A vertical pinion drives the horizontal wheel axle of a toy through this face gear, at 1.5 to 1. Distances run along the axle from the pinion's axis, heights from the axle's. The pinion has 8 teeth, module 0.8, shifted 0.4; its teeth span heights of 3.0 to 6.4 mm, and a cap 3.8 mm across hangs below them to 2.1. The axle is 3 mm thick up to 6.3 mm, where it steps down to a 2 mm end with a knurl of 2.06 that must stay unharmed as the gear is pushed over it. A fixed bearing cheek at 7.25 mm can take thrust, and a floor lies 6.6 mm below the axle. Expect 66 mN·m at stall and 200,000 pieces a year.

Eight teeth at 1.5 to 1 call for 12. They stand on the face of a disc 12.1 mm across and 1.6 thick, which leaves 0.55 mm over the floor. The roots lie 4.5 mm from the pinion's axis, and each tooth is drawn at its inner and its outer radius on the gear, 4.8 and 6 mm, from the rack that rolls on the pinion there, so its flanks change from the inside to the outside.

A hub 5.2 mm across passes through the disc. Toward the pinion it ends 2.3 mm from the axis, 0.4 mm clear of the cap. At the back it runs to within 0.05 mm of the cheek, which takes the thrust of the mesh.

The bore has two sizes. For 4 mm it is 2.96 mm and grips the thick part of the axle; behind that it is 2.2 mm, which clears the knurl and stops on the shoulder. Acetal suits the sliding teeth, and it is injection moulded through a gate on the disc's rim, off the thrust face.

The model, in FreeCAD:

```python
"""Axle crown. Z = 0 is at the roots of the teeth, 4.52 mm from the pinion's axis, and +Z runs along the axle toward the pinion."""

import math
import FreeCAD as App
import Part
from FreeCAD import Vector

LEAD = 0.3  # lead-in at the mouth of a bore

COARSE_PINION = 8
AXLE_CROWN = 12
FINE_THINNING, ROOT_PLAY = 0.05, 0.2
COARSE_CUT = (0.8, COARSE_PINION, 0.4, 0.9)
CROWNS = {AXLE_CROWN: (COARSE_CUT, 4.8, 6, 0.24)}
SEATED = 0.05
SHAFT_D = 2
TIGHT_D = 1.96
RUN_D = 2.2
BARREL_D, BARREL_X = 3, (-7, 6.3)  # the thick middle of the drive axle, whose shoulder stops the crown
AXLE_HUB_D, AXLE_HUB_X, AXLE_DISC_T = 5.2, 2.3, 1.6
CHEEK_X = 7.9
CHEEK_T = 1.3


def lead_in(d, z, way=1, size=LEAD):
    """The chamfer at the mouth of an upright bore, which runs from z along way."""
    return Part.makeCone(d / 2 + size, d / 2 - 0.1, size + 0.1, Vector(0, 0, z), Vector(0, 0, way))


def half_tooth(module, teeth, shift, thinning, radius):
    """Half the angle that an involute tooth of 20 degrees takes up at a radius."""
    involute = lambda a: math.tan(a) - a
    pitch, angle = module * teeth / 2, math.radians(20)
    thick = module * (math.pi / 2 + 2 * shift * math.tan(angle)) - thinning
    return thick / (2 * pitch) + involute(angle) - involute(math.acos(min(pitch * math.cos(angle) / radius, 1)))


def crown_root(teeth):
    """From a pinion's axis to the root of its crown."""
    module, count, shift, addendum = CROWNS[teeth][0]
    return module * (count / 2 + shift + addendum + 0.1) + ROOT_PLAY


def crown_teeth(teeth, z):
    """Face teeth rooted at z and pointing along +Z, with a gap on +X. At each radius they are the rack that rolls on the pinion there."""
    (module, count, shift, _), inner, outer, play = CROWNS[teeth]
    pitch, root, sections = module * count / 2 * teeth / count, crown_root(teeth), []
    for radius, lean in ((inner, 0.02), (outer, -0.02)):
        rolling = radius * count / teeth
        slope = math.tan(math.acos(pitch * math.cos(math.radians(20)) / radius))
        half = math.pi * radius / teeth - rolling * half_tooth(module, count, shift, FINE_THINNING, rolling) - play / 2
        top = max(module * (count / 2 + shift - 1), rolling - (half - 0.08) / slope)
        foot = min(half + (root - rolling) * slope, math.pi * radius / teeth - 0.12)
        crest = half - (rolling - top) * slope
        points = [Vector(radius + lean * h, y, z + h) for y, h in ((-foot, 0), (foot, 0), (crest, root - top), (-crest, root - top))]
        sections.append(Part.makePolygon(points + points[:1]))
    tooth = Part.makeLoft(sections, True, True)
    tooth = tooth.common(Part.makeCylinder(crown_radius(teeth) - 0.02, root, Vector(0, 0, z)))
    return [tooth.rotated(Vector(0, 0, 0), Vector(0, 0, 1), 360 * (k + 0.5) / teeth) for k in range(teeth)]


def crown_radius(teeth):
    return CROWNS[teeth][2] + 0.05


AXLE_CROWN_X = crown_root(AXLE_CROWN)
AXLE_HUB = (AXLE_CROWN_X - CHEEK_X + CHEEK_T / 2 + SEATED, AXLE_CROWN_X - AXLE_HUB_X)  # behind and before the roots of the teeth
BARREL_BORE = BARREL_D - (SHAFT_D - TIGHT_D)

disc = Part.makeCylinder(crown_radius(AXLE_CROWN), AXLE_DISC_T, Vector(0, 0, -AXLE_DISC_T))
hub = Part.makeCylinder(AXLE_HUB_D / 2, AXLE_HUB[1] - AXLE_HUB[0], Vector(0, 0, AXLE_HUB[0]))
gear = disc.multiFuse([hub] + crown_teeth(AXLE_CROWN, 0)).removeSplitter()

gear = gear.cut(Part.makeCylinder(RUN_D / 2, AXLE_HUB[1] - AXLE_HUB[0] + 2, Vector(0, 0, AXLE_HUB[0] - 1)))
gear = gear.cut(Part.makeCylinder(BARREL_BORE / 2, BARREL_X[1] - AXLE_HUB_X, Vector(0, 0, AXLE_HUB[1]), Vector(0, 0, -1)))
gear = gear.cut(lead_in(BARREL_BORE, AXLE_HUB[1], -1))

result = gear
Part.show(result)
```
